- Guides a launch carriage along a box rail, two rollers above it and two below, and keeps it from moving sideways.
- Datum: the rail's middle plane. The powder-coated aluminium rail is 90 mm wide.
- Axles lie across the rail, 14 mm above its top face and 14.8 mm below its underside.
- The carriage's plates stand 52 mm to each side of the datum.
- Each end runs on a ball bearing 6901, 24 mm outside and 6 wide, with a 0.3 mm shim between it and the plate. The axle is 12 mm.
- Up to 1,000 N on one roller at the start of a launch, and 15 m/s at its end.
- Outdoors, dusty, no lubrication on the rail. 800 a year.

Acetal runs on a coated rail without grease and without scraping the paint, and it turns cleanly from rod. The axle's height fixes the barrel at 28 mm. At 15 m/s it spins at 170 turns a second, about 10,000 rpm, so it gets ball bearings and not plain bores.

The barrel is 91 mm long between flanges of 36 mm, which leaves 0.5 mm on each side of the rail. The flanges stand 4 mm proud of the barrel and do the steering.

An 18 mm bore leaves a 5 mm wall. With 1,000 N spread over the rail's width the barrel bends at about 7 MPa, low for acetal. The bearing seats are 6 mm deep, just the flanges' thickness, so a full 6 mm of plastic surrounds each bearing. They are bored 0.08 mm under size for a press fit. At 103 mm overall, 0.4 mm of end play remains after the shims.

The part in FreeCAD (millimetres):

```python
"""Roller."""

import FreeCAD as App
import Part
from FreeCAD import Vector

RAIL_W = 90
BAR_L = 104
ROLLER_D = 28
FLANGE_D = 36
BEARING_D = 24
BEARING_W = 6
ROLLER_L, ROLLER_WAIST, ROLLER_BORE, ROLLER_SEAT = BAR_L - 1, RAIL_W + 1, 18, BEARING_D - 0.08

roller = Part.makeCylinder(FLANGE_D / 2, ROLLER_L, Vector(0, 0, -ROLLER_L / 2))
waist = Part.makeCylinder(FLANGE_D, ROLLER_WAIST, Vector(0, 0, -ROLLER_WAIST / 2))
waist = waist.cut(Part.makeCylinder(ROLLER_D / 2, ROLLER_L, Vector(0, 0, -ROLLER_L / 2)))
roller = roller.cut(waist)
roller = roller.cut(Part.makeCylinder(ROLLER_BORE / 2, ROLLER_L + 2, Vector(0, 0, -ROLLER_L / 2 - 1)))
for side in (1, -1):
    end, inward = Vector(0, 0, side * ROLLER_L / 2), Vector(0, 0, -side)
    roller = roller.cut(Part.makeCylinder(ROLLER_SEAT / 2, BEARING_W, end, inward))
    roller = roller.cut(Part.makeCone(ROLLER_SEAT / 2 + 0.5, ROLLER_SEAT / 2, 0.5, end, inward))

result = roller.removeSplitter()
Part.show(result)
```
